Behind a machine's travelling beam, a cable chain needs a shelf to lie on. The datum is the middle one of seven M6 threads in the beam's back. Left and right are as seen from the machine's front.
- The threads are in a level row at 530 mm pitch. The tray's underside lies 62 mm below the row.
- The chain is 110 mm wide and 50 mm high. Its middle runs 88 mm from the beam.
- Its fixed end takes two M5 screws, 105 and 135 mm right of the datum. Its lower run reaches up to 1,530 mm to the right.
- Loose leads come in 1,590 mm to the left and run to the fixed end.
- The beam is a long weldment, so the threads may be out by up to 2 mm along the row.
- Way covers pass 15 mm below.
- Damp air and some splash; 60 a year.

The tray is a J-shaped channel of 3 mm S235, laser-cut, folded twice and painted. At 3,300 mm it supports both the chain's longest run and the leads from the left in one piece.

The floor is 160 mm wide, which leaves 14 mm between chain and outer lip. The lip stands 35 mm high and keeps the chain from wandering off. The back is 80 mm high. Lying on the 3 mm floor, the chain tops out at 53 mm, below the screw heads at 62 mm. Where it bends up past them, it clears them sideways by 22 mm: its side runs 33 mm from the beam, and tray, washer and head reach out 10.6 mm.

Seven round holes would not meet seven threads on a welded beam. Only the middle hole is round and places the tray. The other six are slots 10.6 mm long, which give 2 mm either way, and washers bridge them. The chain's end is screwed down through two 5.5 mm holes.

The part in FreeCAD (millimetres):

```python
"""X tray. The middle screw places it; the others lie in slots, which take up the error of the beam's length.

The solid's origin lies on the beam's face, 62 below the datum; x runs right as seen from the machine's front, y away from the beam, z up.
X_TRAY, X_TRAY_SCREWS and CHAIN_SCREWS count from the machine's middle, 90 right of the datum.
"""

import FreeCAD as App
import Part
from FreeCAD import Vector

DOWN = Vector(0, 0, -1)
FRONT = Vector(0, -1, 0)


def row(middle, pitch, count):
    """Evenly spaced places about a middle."""
    return [middle + pitch * (k - (count - 1) / 2) for k in range(count)]


CLEAR = {3: 3.4, 4: 4.5, 5: 5.5, 6: 6.6, 8: 9, 10: 11, 12: 13.5, 16: 17.5}
CHAIN_SCREWS = (15, 45)
TRAY_W, TRAY_T, TRAY_R, TRAY_BACK, TRAY_LIP, TRAY_SCREW_Z, CHAIN_OFF = 160, 3, 9, 80, 35, 62, 88
X_TRAY = (-1740, 1560)
X_TRAY_SCREWS = row(sum(X_TRAY) / 2, 530, 7)
TRAY_SLOT = 4  # between centres


def drill(d, depth, way, points):
    """Round holes, entered from way."""
    return [Part.makeCylinder(d / 2, depth, p, -way) for p in points]


def rounded(points, radius):
    """Edges of an open line through the points, with its square corners rounded."""
    edges, start = [], points[0]
    for corner, after in zip(points[1:], points[2:]):
        a = corner + (start - corner).normalize() * radius
        b = corner + (after - corner).normalize() * radius
        centre = a + b - corner
        mid = centre + (corner - centre).normalize() * radius
        edges += [Part.LineSegment(start, a).toShape(), Part.Arc(a, mid, b).toShape()]
        start = b
    return edges + [Part.LineSegment(start, points[-1]).toShape()]


def folded(x):
    """Section of the bent sheet, at x."""
    t = TRAY_T
    outer = [Vector(x, 0, TRAY_BACK), Vector(x, 0, 0), Vector(x, TRAY_W, 0), Vector(x, TRAY_W, TRAY_LIP)]
    inner = [Vector(x, TRAY_W - t, TRAY_LIP), Vector(x, TRAY_W - t, t), Vector(x, t, t), Vector(x, t, TRAY_BACK)]
    edges = rounded(outer, TRAY_R + t)
    edges.append(Part.LineSegment(outer[-1], inner[0]).toShape())
    edges += rounded(inner, TRAY_R)
    edges.append(Part.LineSegment(inner[-1], outer[0]).toShape())
    return Part.Face(Part.Wire(edges))


def slots(length, width, depth, points):
    """Slotted holes along x, length between their centres, cut to depth on both sides of the points."""
    a, r = length / 2, width / 2
    outline = Part.Wire([
        Part.LineSegment(Vector(-a, -depth, -r), Vector(a, -depth, -r)).toShape(),
        Part.Arc(Vector(a, -depth, -r), Vector(a + r, -depth, 0), Vector(a, -depth, r)).toShape(),
        Part.LineSegment(Vector(a, -depth, r), Vector(-a, -depth, r)).toShape(),
        Part.Arc(Vector(-a, -depth, r), Vector(-a - r, -depth, 0), Vector(-a, -depth, -r)).toShape(),
    ])
    slot = Part.Face(outline).extrude(Vector(0, 2 * depth, 0))
    return [slot.translated(p) for p in points]


def tray(span, screws, chain_screws, slotted=()):
    """A cable tray along x; its back lies on y = 0."""
    middle = sum(span) / 2
    channel = folded(span[0] - middle).extrude(Vector(span[1] - span[0], 0, 0))
    holes = drill(CLEAR[6], TRAY_T, FRONT, [Vector(x - middle, 0, TRAY_SCREW_Z) for x in screws])
    holes += slots(TRAY_SLOT, CLEAR[6], TRAY_T, [Vector(x - middle, 0, TRAY_SCREW_Z) for x in slotted])
    holes += drill(CLEAR[5], TRAY_T, DOWN, [Vector(x - middle, CHAIN_OFF, 0) for x in chain_screws])
    return channel.cut(holes)


slotted = list(X_TRAY_SCREWS)
middle = slotted.pop(len(slotted) // 2)

result = tray(X_TRAY, [middle], CHAIN_SCREWS, slotted)
Part.show(result)
```
